Each side of a turntable's tilting payload ring needs a projection that hits the end stops and, on the right side only, trips the limit switches.

Set out from the elevation axis on the ring's flat aluminium side; angles from the rear with the ring level, upward positive. The fixed arm is 28.5 away. Around the axis a flange takes up radius 70. The arm's stops are soft blocks, 20 thick, from radius 74 outward to 101 at the lower one and 120 at the upper. Their struck faces lie at +114° and −88°. Contact should come at 93.5° of tilt either way.

Inductive switches, 2 mm range on steel, stand 0.5 out of the right arm at radius 102, at +110.5° and −84.5°. They should respond at about 92°.

Force at a stop is up to 1 kN. We build 12 machines a year, so 24 pieces.

Halfway between the struck faces is 13°, so the block stands there and tilts equally far both ways. Each face is then 101° away. Contact at 93.5° needs the leading corner 7.5° ahead; at radius 76 that is 10 mm, so the block is 20 wide. At 92° its edge reaches the middle of the switch.

It runs from radius 76 to 114, clear of the flange and past the switches. At 27 high it leaves 1.5 to the arm and 1 to the switch faces.

Two M8 screws in line hold it, with heads sunk 0.5 below the top. The outer head passes under the switch, so it must be steel too. The stop force acts about 18 mm above the ring: 18 N m, held by the screws' preload.

The switches need steel and the stops need a hard face. C45 milled as a plain block gives both. Its top and bottom edges are broken by 0.5: the soft stops reach 1.5 higher than the block, and sharp top edges would cut into them.

CAD program (FreeCAD, mm):

```python
"""Striker. The origin is on the elevation axis at the ring's side; x runs outward along the block, at 13 degrees from the rear, and z toward the arm."""

import FreeCAD as App
import Part
from FreeCAD import Vector

EDGE_BREAK = 0.5                 # on the block's top and bottom edges, so that it doesn't cut the soft stops
STRIKER_IN = 76
STRIKER_OUT = 114
STRIKER_W = 20
STRIKER_H = 27
M8_CLEAR = 9
M8_COUNTERBORE = 15

STRIKER_SPOTS = [(STRIKER_IN + 10, 0, 0), (STRIKER_OUT - 10, 0, 0)]
STRIKER_CBORE = 8.5              # depth of the screw heads' counterbores; the limit switches look at the outer head
radius = 2

part = Part.makeBox(STRIKER_OUT - STRIKER_IN, STRIKER_W, STRIKER_H, Vector(STRIKER_IN, -STRIKER_W / 2, 0))
upright = [e for e in part.Edges if abs(e.CenterOfMass.z - STRIKER_H / 2) < 0.01]
part = part.makeFillet(radius, upright)
top_and_bottom = [e for e in part.Edges if abs(e.CenterOfMass.z - STRIKER_H / 2) > STRIKER_H / 2 - 0.01]
part = part.makeChamfer(EDGE_BREAK, top_and_bottom)

holes = []
for spot in STRIKER_SPOTS:
    x, y, z = spot
    holes.append(Part.makeCylinder(M8_CLEAR / 2, STRIKER_H + 2, Vector(x, y, z - 1)))
    holes.append(Part.makeCylinder(M8_COUNTERBORE / 2, STRIKER_CBORE + 1, Vector(x, y, STRIKER_H - STRIKER_CBORE)))
for hole in holes:
    part = part.cut(hole)

result = part.removeSplitter()
Part.show(result)
```
